A 195 g beginners' quadcopter has four rotors, and this propeller serves the two that turn clockwise, seen from above. Heights are from the top of the driving key.

- The key is 5.6 in diameter with two flats 4.4 apart, both at its foot, and 5.5 high. It narrows upward by 0.55° a side. A 1.7 mm screw, head 3.2 x 1.4, enters its centre from above.
- A moulding stub, about 1 wide and up to 0.5 high, stands on the key's top 1.6 from the centre, in line with the flats. The propeller may go on either way round.
- The pod's rim lies at −10.1, out to radius 14.5, and to 19.7 on the one side where it runs round the motor.
- A push-on cap, bore 6.5, covers the screw.
- The nearest rotor axis is 177 away.
- Hover: 0.48 N at 5,600 rpm for no more than 6 N mm. Full throttle: up to 0.8 N.
- It hits walls and furniture often.
- The owner must be able to tell it from the counter-clockwise one.

Yearly need: 200,000.

Low power at a given lift calls for a large, slow disc, and at a set 5,600 rpm low power means low torque. At 138 mm diameter the ideal hover power is 1.7 W, and 39 mm remain to the nearest disc. I estimate 4.9 N mm in hover, still to be tested.

Polypropylene bends on a knock and springs back. The blade is widest, 16.4, at radius 22 and narrows in a straight taper. Pitch falls from 25° near the hub to 10° at the tip, as the air meets the blade faster there. Thickness falls from 1.6 at radius 15 to about 1. At full throttle 0.4 N a blade gives roughly 3 MPa there.

The 8.6 mm hub has a flatted socket with 0.08 of play on the key. A groove across the socket's end clears the stub either way round. The screw head seats 1.5 above the key, inside the hub and below a spigot whose fine bead holds the cap. One pip under each blade marks this hand.

CAD program (build123d, mm):

```python
"""Propeller CW. Turns clockwise, seen from above. The key's top, from which the brief gives heights, is at z = 49.5."""

import math
from build123d import *

CORE_DRAFT = 0.75  # bosses, ribs and bores
KEY_D, KEY_FLATS, KEY_Z = 5.6, 4.4, (44, 49.5)
PROP_R, PROP_TIP, BLADE_LAND = 69, 1.6, 0.7
BLADE = ((2.5, 6.6, 25, 2.4, 49.8), (8, 10.8, 26, 2, 49.8), (15, 14.6, 25, 1.6, 49.9), (22, 16.4, 22.5, 1.4, 50.2),
         (29, 16.1, 19, 1.3, 50.5), (49, 13.4, 12.5, 1.1, 51.3), (70, 10.6, 10, 0.95, 52))
CAMBER, TAPER_FROM = 0.045, 4  # from that section on, the edges run straight
HUB_D, HUB_BOTTOM, HUB_TOP = 8.6, 44.2, 53
PROP_SEAT, SPIGOT_D, SPIGOT_TOP, BEAD = 51, 6.6, 55, 0.06  # the bead holds the cap and strips off both moulds
GATE_RELIEF = (2.2, 0.55)  # width and depth of a groove that clears the moulding stub on the key, either way round
PIP_D, PIP_H = 1.4, 0.5  # under the blades
CLEAR = 1.9
HEAD_BORE = 3.7


def tan(degrees):
    return math.tan(math.radians(degrees))


def rectangle(x0, x1, y0, y1):
    return [(x0, y0), (x1, y0), (x1, y1), (x0, y1)]


def outline(points, z, inset=0.0):
    """A counter-clockwise polygon at height z, each side moved inward by inset."""
    corners = [Vector(*p, z) for p in points]
    normals = [Vector(0, 0, 1).cross((b - a).normalized()) for a, b in zip(corners, corners[1:] + corners[:1])]
    return Wire.make_polygon([c + (m + n) * (inset / (1 + m.dot(n))) for c, m, n in zip(corners, normals[-1:] + normals, normals)])


def skin(wires):
    return Solid.make_loft(wires, ruled=True)


def block(points, z0, z1, draft=CORE_DRAFT, inset=0.0):
    """A prism with this outline at z0 that narrows toward z1; a negative draft widens it."""
    return skin([outline(points, z0, inset), outline(points, z1, inset + abs(z1 - z0) * tan(draft))])


def post(d, z0, z1, draft=CORE_DRAFT):
    """A round post of diameter d at z0 that narrows toward z1; a negative draft widens it."""
    base = Plane((0, 0, z0), x_dir=(1, 0, 0), z_dir=(0, 0, 1 if z1 > z0 else -1))
    if not draft:
        return Solid.make_cylinder(d / 2, abs(z1 - z0), base)
    return Solid.make_cone(d / 2, d / 2 - abs(z1 - z0) * tan(draft), abs(z1 - z0), base)


def flatted(play, z0, z1):
    """The two-flat key that drives the propeller."""
    return post(KEY_D + play, z0, z1, 0.55) & block(rectangle(-KEY_D, KEY_D, -(KEY_FLATS + play) / 2, (KEY_FLATS + play) / 2), z0, z1, 0.55)


def camber_line(radius, chord, pitch, z, lift=0.0, crown=0.0):
    """Trailing edge, middle and leading edge of a blade's section."""
    rise = chord / 2 * tan(pitch)
    return [Vector(radius, -chord / 2, z - rise + lift), Vector(radius, 0, z + CAMBER * chord + lift + crown), Vector(radius, chord / 2, z + rise + lift)]


def along_blade(sections):
    """The flaring root and the long taper, through one wire for each section."""
    return Solid.make_loft(sections[:TAPER_FROM + 1]) + Solid.make_loft(sections[TAPER_FROM:])


def blade():
    sections = []
    for radius, chord, pitch, thick, z in BLADE:
        back, face = (camber_line(radius, chord, pitch, z, side * BLADE_LAND / 2, side * (thick - BLADE_LAND) / 2) for side in (1, -1))
        sections.append(Wire([Edge.make_three_point_arc(*back), Edge.make_line(back[2], face[2]),
                              Edge.make_three_point_arc(*reversed(face)), Edge.make_line(face[0], back[0])]))
    return along_blade(sections)


def bead(radius, z):
    """Foot, crest and top of the ring on the spigot, or of its groove in the cap."""
    return [(radius, z + 0.5), (radius + BEAD, z + 1), (radius, z + 1.5)]


def make_propeller(pips=2):
    """Turns counter-clockwise, seen from above."""
    equator = BLADE[0][4]
    with BuildPart() as propeller:
        add(blade())
        for radius, chord, _, thick, z in BLADE[2:2 + pips]:
            with Locations((radius, 0, z + CAMBER * chord)):
                add(post(PIP_D, 0, -thick / 2 - PIP_H, 5))
        with BuildSketch(Plane.XY.offset(HUB_BOTTOM)):  # the rounded tip
            half = BLADE[-1][1] / 2 + 0.9
            with Locations((PROP_R - PROP_TIP - 1, 0)):
                Rectangle(10, 4 * half, align=(Align.MIN, Align.CENTER))
                Ellipse(PROP_TIP + 1, half, mode=Mode.SUBTRACT)
        extrude(amount=10, mode=Mode.SUBTRACT)
        add(propeller.part.rotate(Axis.Z, 180))
        add([post(HUB_D, equator, HUB_BOTTOM, 0.55), post(HUB_D, equator, HUB_TOP, 0.55), post(SPIGOT_D, HUB_TOP, SPIGOT_TOP, 0)])
        chamfer(propeller.faces().sort_by(Axis.Z)[-1].edges(), 0.3)
        with BuildSketch(Plane.XZ):
            Polygon(*bead(SPIGOT_D / 2, HUB_TOP), (SPIGOT_D / 2 - 1, HUB_TOP + 1), align=None)
        revolve(axis=Axis.Z)
        add(flatted(0.08, KEY_Z[0], KEY_Z[1]), mode=Mode.SUBTRACT)
        with BuildSketch(Plane.XY.offset(KEY_Z[1])):
            SlotOverall(KEY_D - 0.2, GATE_RELIEF[0])
        extrude(amount=GATE_RELIEF[1], mode=Mode.SUBTRACT)
        add([post(HEAD_BORE, PROP_SEAT, SPIGOT_TOP, -CORE_DRAFT), post(CLEAR, HUB_BOTTOM, PROP_SEAT, 0)], mode=Mode.SUBTRACT)
    return propeller.part


with BuildPart() as propeller:
    add(mirror(make_propeller(pips=1), about=Plane.XZ, mode=Mode.PRIVATE))

result = propeller.part
```
